- A round coloured cap on top of each foot of a toy robot; it is decoration, but a child must not be able to pry it out and swallow it.
- Datum: the point where the cap's axis crosses the foot's surface. The surface is square to the axis.
- The foot consists of two halves that close sideways, with their joint through the axis. Together they form a round hole of 15.2 mm.
- Each half also has a slot, square to the joint: 5.3 mm wide, from 1.45 to 3.15 mm below the surface, reaching 10.1 mm from the axis. Those are its width and height at the joint; from there its four sides lean in by 1° each, for draft.
- Visible from all sides above the surface, so no marks there.
- Handled daily, dropped now and then.
- Two per robot, 200,000 a year.

Since the foot closes from both sides, the cap can be trapped without glue or screws. Two tabs, 4.8 mm wide and 1.2 mm thick, stick out opposite each other into the slots. They reach 9.3 mm from the axis, 1.8 mm past the cap's edge, so it cannot be pulled out while the foot is closed.

At the tabs' ends the slot has narrowed to 4.975 by 1.375 mm. Tabs of 5 by 1.4 mm would be 0.025 mm too large both ways, and the foot might not close fully. These have 0.175 mm of play both ways. They lie from 1.7 to 2.9 mm below the surface, midway between the slot's roof and floor.

The cap is 15 mm across, 0.1 mm clear of the hole all round. It rises 5.8 mm above the surface, and a skirt goes 2.9 mm below it, level with the underside of the tabs, so no gap shows. Walls are 1.4 mm at the side and 1.6 mm at the crown, even enough to avoid sinks.

It is injection-moulded in coloured ABS, which needs no paint. The plastic enters through the end of one tab, out of sight. The slot is 0.8 mm longer than the tab, and leaves room for the stub.

The model, in CadQuery:

```python
"""Instep dome."""

import math
import cadquery as cq

RIB = 1.4
DRAFT = 1
DOME_D = 15
DOME_H = 5.8
DOME_TAB = 1.8


def crown(top, x, z):
    """The middle of the arc that leaves the axis level at height top and ends at (x, z)."""
    radius = (x**2 + (top - z) ** 2) / (2 * (top - z))
    half = math.asin(x / radius) / 2
    return radius * math.sin(half), top - radius * (1 - math.cos(half))


r = DOME_D / 2
dome = (
    cq.Workplane("XZ")
    .moveTo(r - RIB - 0.1, -0.4)
    .lineTo(r - RIB, -2.9)
    .lineTo(r, -2.9)
    .lineTo(r - 0.06, 0.2)
    .threePointArc(crown(DOME_H, r - 0.06, 0.2), (0, DOME_H))
    .lineTo(0, DOME_H - 1.6)
    .threePointArc(crown(DOME_H - 1.6, r - RIB - 0.1, -0.4), (r - RIB - 0.1, -0.4))
    .close()
    .revolve(360, (0, 0), (0, 1))
)

# Tabs, trapped between the foot's halves; at their ends the drafted slot is only 4.975 x 1.375
tab_y = r + (DOME_TAB - 0.8) / 2
tabs = (
    cq.Workplane("XY", origin=(0, 0, -2.9))
    .pushPoints([(0, tab_y), (0, -tab_y)])
    .rect(4.8, DOME_TAB + 0.8)
    .extrude(1.2, taper=DRAFT)
)

result = dome.union(tabs)
```
